This moving clamp squeezes a mains wire against a fixed brass bar. The bar is 3 mm wide and 0.91 mm thick. Measure heights from its top face, on the screw's axis.

An M3 × 8 screw, pitch 0.5, stands on the bar with its head's underside at +8 mm. Turning it must draw the clamp up without the screw touching the wire. The wire, ferruled and up to 2.5 mm², comes in at right angles to the screw through an opening 3 mm wide, from −0.91 to −3.91 mm. The clamp must open to that full height and close to nothing. Once closed, no wire may slip in beneath it.

Tightening torque is 0.5 N·m. Room: 7 mm across the wire, 6 mm along it, and down to a circuit board at −8.1 mm. Indoor air, −20 to 55 °C. Four per meter make 200,000 a year.

A closed ring round the bar does this: thread in the roof, wire on the floor. The ring has the same outline all along the wire, so it can be pressed and sintered in steel, then tapped and zinc plated.

The window is 3.3 mm wide, 0.3 mm more than the bar, and leaves 3 mm under the bar when open. The floor is also 3 mm thick, so when the cage has risen 3 mm, the floor exactly fills the wire's opening and nothing gets in beneath.

The roof gives 3.3 mm of thread, 1.1 diameters. At 0.5 N·m the screw pulls about 0.5 / (0.2 × 0.003) = 830 N. The weakest place is the roof beside the thread, where 2 mm of metal 3.3 mm high takes some 600 N·mm, about 165 MPa. The side walls are 1.5 mm thick.

Outside it measures 6.3 × 10.5 × 5 mm, with 0.3 mm corner radii.

The model, in FreeCAD:

```python
"""Voltage cage."""

import FreeCAD as App
import Part
from FreeCAD import Vector

M3 = {"d": 3, "length": 8}
CAGE_L = 5
CAGE_WALL = 1.5
CAGE_R = 0.3
GAP = 0.3
STRIP = 0.91


def cage_size(screw):
    """Width, foot and top of the open cage, whose thread is 1.1 diameters long; its floor shuts the entry as it rises."""
    return screw["d"] + GAP + 2 * CAGE_WALL, -STRIP - 2 * screw["d"], GAP + 1.1 * screw["d"]


def rounded_block(width, bottom, top):
    block = Part.makeBox(width, CAGE_L, top - bottom, Vector(-width / 2, -CAGE_L / 2, bottom))
    edges = [e for e in block.Edges if e.BoundBox.YLength > CAGE_L / 2 and abs(e.CenterOfMass.y) < 0.01]
    return block.makeFillet(CAGE_R, edges)


screw = M3

width, foot, top = cage_size(screw)
yoke = rounded_block(width, foot, top)
yoke = yoke.cut(rounded_block(screw["d"] + GAP, -STRIP - screw["d"], GAP))
yoke = yoke.cut(Part.makeCylinder(screw["d"] / 2, screw["length"]))  # thread

result = yoke
Part.show(result)
```
